Two neutral bars stand 148.5 mm either side of a panel's centre line, and this conductor joins them and carries the neutral feeder's lug, at up to 125 A. Measured from its middle in the plane of the bars' backs, each bar has two 10-32 threads 28 mm apart. The lug may go on either side at x = ±107: two 10-32 screws 12.7 mm apart, 9.5 above the middle, and a 5 mm blind hole 2.5 deep at 5 below. Its wire screw is tightened to 13.5 N m. Plastic keys 14 x 3 mm stand at ±133.5, 8.5 below. Between x = ±62 three insulated feeder wires pass, reaching up to 6 mm behind the plane; the earthed box lies 32.5 mm behind it and needs 12.7 mm of air. 20,000 a year.

A flat link would hit the feeder wires, so the strap dips between its ends. The dip may use the space from 6 to 19.8 mm behind the bars' plane. It drops 12 mm, so the metal lies between 12 and 15, clear of the wires by 6 mm and of the box by 17.5. The 45° slopes start outside the wires.

Aluminium 6101-T6, a conductor grade, is stamped and folded at 38 x 3 mm: 125 / 114 = 1.1 A/mm². Bends have a 9 mm inside radius, three times the thickness, to suit the hard temper. Tin covers the joints.

Three millimetres is thin for a 10-32 thread, so the lug holes are 6.35 mm, for clinch nuts pressed in from behind. They are punched on both sides, and so is a half-sheared peg 1.5 mm high that enters the lug's blind hole and helps resist the tightening torque. Slots 15 x 4 mm drop over the keys.

The model, in CadQuery:

```python
"""Neutral strap. Joins the neutral bars, dipping behind the feeders. Origin: its middle, in the plane of the bars' backs."""

from math import radians, tan
import cadquery as cq

UNF10_CLEAR = 5.3
SIDES = (-1, 1)
PEG_D = 4.9
LUG_HOLE_PITCH = 12.7
LUG_PEG_OFFSET = 14.5  # from the tang's holes
NEUTRAL_X = 148.5
NEUTRAL_WIDTH = 10
STRAP_WIDTH, STRAP_T = 38, 3
STRAP_OFFSET, STRAP_HOLE_PITCH = 10.5, 28
STRAP_JOG_X, STRAP_DROP, STRAP_SLOPE, STRAP_BEND = 86.5, 12, 45, 9
STRAP_PEG_HEIGHT = 1.5
NEUTRAL_LUG_X, NEUTRAL_LUG_Y = 107, 9.5
NUT_HOLE = 6.35
KEY_X = 133.5
KEY_Y = 2
KEY_LENGTH, KEY_WIDTH = 14, 3
KEY_SLOT = (KEY_LENGTH + 1, KEY_WIDTH + 1, 1)  # length, width, corner
CORNER = 2.5
STRAP_END = NEUTRAL_X + NEUTRAL_WIDTH / 2
STRAP_FOOT_X = STRAP_JOG_X - STRAP_DROP / tan(radians(STRAP_SLOPE))
MITRE = STRAP_T / 2 * tan(radians(STRAP_SLOPE / 2))
STRAP_HALF = [
    (STRAP_FOOT_X - MITRE, -STRAP_DROP),
    (STRAP_JOG_X - MITRE, 0),
    (STRAP_END, 0),
    (STRAP_END, -STRAP_T),
    (STRAP_JOG_X + MITRE, -STRAP_T),
    (STRAP_FOOT_X + MITRE, -STRAP_DROP - STRAP_T),
]


def round_bends(part, heights, radius):
    """Rounds the bend edges that lie at these heights, leaving the strap's ends square."""
    return (
        part.edges("|Y")
        .filter(lambda e: abs(e.Center().x) < STRAP_END - 1 and any(abs(e.Center().z - z) < 0.01 for z in heights))
        .fillet(radius)
    )


STRAP_HOLE_YS = [s * STRAP_HOLE_PITCH / 2 for s in SIDES]
NEUTRAL_LUG_HOLES = [(a * NEUTRAL_LUG_X + s * LUG_HOLE_PITCH / 2, NEUTRAL_LUG_Y) for a in SIDES for s in SIDES]  # the lug fits either side
NEUTRAL_LUG_PEGS = [(s * NEUTRAL_LUG_X, NEUTRAL_LUG_Y - LUG_PEG_OFFSET) for s in SIDES]

strap = (
    cq.Workplane("XZ")
    .polyline(STRAP_HALF + [(-x, z) for x, z in reversed(STRAP_HALF)])
    .close()
    .extrude(STRAP_WIDTH / 2, both=True)
)
strap = round_bends(strap, (-STRAP_T, -STRAP_DROP), STRAP_BEND)
strap = round_bends(strap, (0, -STRAP_DROP - STRAP_T), STRAP_BEND + STRAP_T)
strap = strap.edges("|Z").fillet(CORNER)

strap = (
    strap.copyWorkplane(cq.Workplane("XY"))
    .pushPoints([(s * NEUTRAL_X, y) for s in SIDES for y in STRAP_HOLE_YS])
    .circle(UNF10_CLEAR / 2)
    .cutBlind(-STRAP_T)
    .pushPoints(NEUTRAL_LUG_HOLES)
    .circle(NUT_HOLE / 2)
    .cutBlind(-STRAP_T)
)

# Half-sheared pegs; each leaves a pit behind it
strap = (
    strap.copyWorkplane(cq.Workplane("XY"))
    .pushPoints(NEUTRAL_LUG_PEGS)
    .circle(PEG_D / 2)
    .extrude(STRAP_PEG_HEIGHT)
    .copyWorkplane(cq.Workplane("XY", origin=(0, 0, -STRAP_T)))
    .pushPoints(NEUTRAL_LUG_PEGS)
    .circle(PEG_D / 2)
    .cutBlind(STRAP_PEG_HEIGHT)
)

key_slots = (
    cq.Workplane("XY")
    .pushPoints([(s * KEY_X, KEY_Y - STRAP_OFFSET) for s in SIDES])
    .rect(KEY_SLOT[0], KEY_SLOT[1])
    .extrude(-STRAP_T)
    .edges("|Z")
    .fillet(KEY_SLOT[2])
)
strap = strap.cut(key_slots)

result = strap
```
